Needed: the right-hand end plate of a sheet steel console on a placement machine, 300 a year. It should close and stiffen the console's open end as far as the moving parts behind it allow.

Datum: y from the machine's middle, front negative; z from the floor.

- The console's outer profile runs from y = -234 forward along z = 1,409 to y = -570, slopes down to y = -650 at z = 1,158, then drops straight. The bend at the top has an 18 mm outer radius.
- A trim plate ends at z = 838; stay above it.
- A guard post stands in the plate's own plane, from y = -640 rearwards, up to z = 1,097.
- A beam passes through this plane. Its motor reaches y = -575 between z = 1,115 and 1,195; the beam behind y = -465 reaches z = 1,271.
- A hood's edge runs 3 mm beside the plate.

With a beam passing through, a full plate is impossible, so this becomes a frame that follows the console's profile. I cut it from 2 mm DC01 by laser, flat, and weld it to the console's skin before both are powder-coated. With the same steel and thickness the seam is easy.

Beside the guard post only an 8 mm strip fits, which leaves 2 mm to the post. Above z = 1,100 the post has ended, and the frame widens to 60 mm. Its inner edge then rises rearwards, to z = 1,300 at y = -470 and 1,330 at the rear end, where the band is 79 mm deep. Corners of 60 mm radius keep it wide at the turns and still leave about 14 mm to the motor. The foot stops at z = 840, 2 mm over the trim.

The model, in CadQuery:

```python
"""Console inner cheek."""

import cadquery as cq

HALF_DEPTH = 650
TOP = 1409
SHEET, BEND = 2, 2
TRIM_Z = (718, 838)
SEAM = 2
CONSOLE_X, CONSOLE_KNEE, CONSOLE_LEAN = -355, 1158, 80
CONSOLE_R = 16
ROOF_Y = 232
HOOD_EDGE = 1100

# Corners are (y, z), or (y, z, radius) where one is rounded.
COVER_END = -ROOF_Y - SEAM
CONSOLE_CROWN = [(COVER_END, TOP), (CONSOLE_LEAN - HALF_DEPTH, TOP, CONSOLE_R + SHEET), (-HALF_DEPTH, CONSOLE_KNEE, BEND + SHEET)]

foot = TRIM_Z[1] + SEAM
clear_of_beam = [(-642, foot), (-642, HOOD_EDGE, 2), (-590, HOOD_EDGE), (-590, 1215, 60), (-470, 1300, 60), (COVER_END, 1330)]
corners = CONSOLE_CROWN + [(-HALF_DEPTH, foot)] + clear_of_beam

cheek = (
    cq.Workplane("YZ", origin=(CONSOLE_X - SHEET, 0, 0))
    .polyline([corner[:2] for corner in corners])
    .close()
    .extrude(SHEET)
)
for y, z, radius in [corner for corner in corners if len(corner) == 3]:
    middle = (CONSOLE_X - SHEET / 2, y, z)
    cheek = cheek.edges("|X").edges(cq.selectors.NearestToPointSelector(middle)).fillet(radius)

result = cheek
```
